- Closes the underside of a cart's electrical bay and carries the equipment in it.
- Datum: x rearward from the drive axle, y from the centre line, z from the floor of the hall.
- Bay walls: two spine plates with inner faces at y ±131; bulkheads with faces at x -468 and -190. Fillet welds run up the four corners.
- The frame's lower edges lie at z 20, and nothing may hang below them.
- The equipment, up to 3 kg, stands on four pillars at x -445 and -237, y ±111. Each has an M4 stud 5 mm long.
- Dust and grit from the floor below; dry.
- 600 a year.

Three kilograms is no load for a plate of this size. The pillars set its thickness. In 4 mm an M4 stud finds nearly six turns of thread, so the pillars screw straight into the floor and need no nuts underneath.

With its underside at z 21 the top comes to z 25. The 5 mm studs then end at z 20, level with the frame's edges, and nothing hangs lower.

The blank measures 277 x 261 mm and is welded to the spine plates. The bay is 278 x 262 mm, which leaves a gap of 0.5 mm a side. A blank as large as the bay would have no gap at all, and a bay whose corners are already welded won't reliably take it. Along the spine plates the welds bridge the gap; along the bulkheads, where there are none, and at the cut corners, a bead of sealant after painting keeps the dust out. Its corners are cut off by 6 mm to clear the fillets of the bay's own corners. It is S355, laser-cut and tapped. A folded pan would add bends without giving the studs more thread.

The part in FreeCAD (millimetres):

```python
"""Front floor. x and y are the cart's; z counts from the plate's underside, which lies 21 above the floor of the hall."""

import FreeCAD as App
import Part
from FreeCAD import Vector

DECK_T = 3
MID_X = 7                                   # middle of the body, behind the axle
END_EDGE = 471
END_T = 2
SPINE_HALF = 141
SPINE_T = 6
FLOOR_T = 4
FLOOR_PLAY = 0.5                            # a side, so that the floor enters the welded bay; sealed along the bulkheads
COVER_PLAY = 1                              # a side, between frame and covers, for both coats and the welds' pull
SPINE_OUT = SPINE_HALF - DECK_T - COVER_PLAY
SPINE_IN = SPINE_OUT - SPINE_T
END_WALL_IN = END_EDGE + 2 * END_T
FRONT_X = MID_X - END_WALL_IN
MID_WALL_X = (-190, -185)
PILLARS = [(x, y) for x in (-445, -237) for y in (-111, 111)]


def circles(places, d):
    return [Part.makeCylinder(d / 2, FLOOR_T, Vector(px, py, 0)) for px, py in places]


def about(size, centre=0):
    return (centre - size / 2, centre + size / 2)


x = (FRONT_X, MID_WALL_X[0])
y = about(2 * SPINE_IN)
threads = {4: PILLARS}

x0, x1 = x[0] + FLOOR_PLAY, x[1] - FLOOR_PLAY
y0, y1 = y[0] + FLOOR_PLAY, y[1] - FLOOR_PLAY
c = 6
blank = Part.makePolygon([
    Vector(x0 + c, y0, 0),
    Vector(x1 - c, y0, 0),
    Vector(x1, y0 + c, 0),
    Vector(x1, y1 - c, 0),
    Vector(x1 - c, y1, 0),
    Vector(x0 + c, y1, 0),
    Vector(x0, y1 - c, 0),
    Vector(x0, y0 + c, 0),
    Vector(x0 + c, y0, 0),
])
plate = Part.Face(blank).extrude(Vector(0, 0, FLOOR_T))
for d, places in threads.items():
    plate = plate.cut(circles(places, d))

result = plate
Part.show(result)
```
